A reverse osmosis membrane sits in an upright pressure housing, and this screw cap closes the top. It comes off whenever the membrane is changed, with a 36 mm spanner as the only tool.

Heights are measured down from the housing's rim, which is 90 mm across. An O-ring of 87 x 3 mm lies in an outside groove, 87.1 mm in diameter, from 3.5 to 7.5 mm down; the land beside it measures 92 mm. Below follows an outside thread, 98 mm with 3 mm pitch, from 15 to 32 mm down. At 38 mm the housing widens to 100 mm.

A polypropylene pin, 20 mm thick, is joined to the middle of the cap's underside and keeps the membrane in its socket.

The water reaches 8 bar and 5 to 45 °C, and must not be contaminated. A steel wall stands 75 mm from the housing's axis. Plan for 400 caps a year.

Eight bar on the 92.2 mm sealed bore lifts this cap with 0.8 x 6,680 mm² = 5.3 kN, so it is thick. The top measures 18 mm. Taken as a plate resting freely on its edge, it sees about 1.3 x 0.8 x (46 / 18)² = 6.8 MPa. Round the thread relief the wall is 8.5 mm.

I turn it from PP, which is clean in water and can be welded to the pin. A mould for so thick a part would be hard to repay at 400 a year.

The O-ring seals against a plain bore of 92.2 mm, with 15% squeeze. It seals sideways, so the cap needs no great torque; it only has to reach the rim. A taper from 94 mm leads the ring in.

The thread overlaps the housing's by 15 mm, or five turns. The skirt ends 34 mm down, 4 mm before the housing widens, so the cap seats on the rim and nowhere else.

On top a hexagon of 36 mm, 14 mm high, is milled for the spanner.

The model, in FreeCAD:

```python
"""RO cap."""

import math

import FreeCAD as App
import Part
from FreeCAD import Vector

RO_THREAD = 98
RO_CAP = [(114, -34), (116, -33), (116, 15), (110, 18)]
RO_CAP_ROOM = [(100, -34), (RO_THREAD, -33), (RO_THREAD, -17), (99, -17), (99, -11), (94, -11), (92.2, -9), (92.2, 0)]
RO_HEX, RO_HEX_TOP = 36, 32  # on the cap, for a spanner


def turned(*outline):
    """A round body about z, from its (diameter, z) outline."""
    points = [Vector(0, 0, outline[0][1])]
    points += [Vector(d / 2, 0, z) for d, z in outline]
    points += [Vector(0, 0, outline[-1][1]), points[0]]
    profile = Part.Face(Part.makePolygon(points))
    return profile.revolve(Vector(0, 0, 0), Vector(0, 0, 1), 360)


cap_top = RO_CAP[-1][1]
hex_radius = RO_HEX / 2 / math.cos(math.radians(30))
corners = [
    Vector(hex_radius * math.cos(math.radians(a)), hex_radius * math.sin(math.radians(a)), cap_top)
    for a in range(0, 360, 60)
]
hexagon = Part.Face(Part.makePolygon(corners + corners[:1]))
spanner_hex = hexagon.extrude(Vector(0, 0, RO_HEX_TOP - cap_top))

part = turned(*RO_CAP).fuse(spanner_hex).removeSplitter()
part = part.cut(turned(*RO_CAP_ROOM))

result = part
Part.show(result)
```
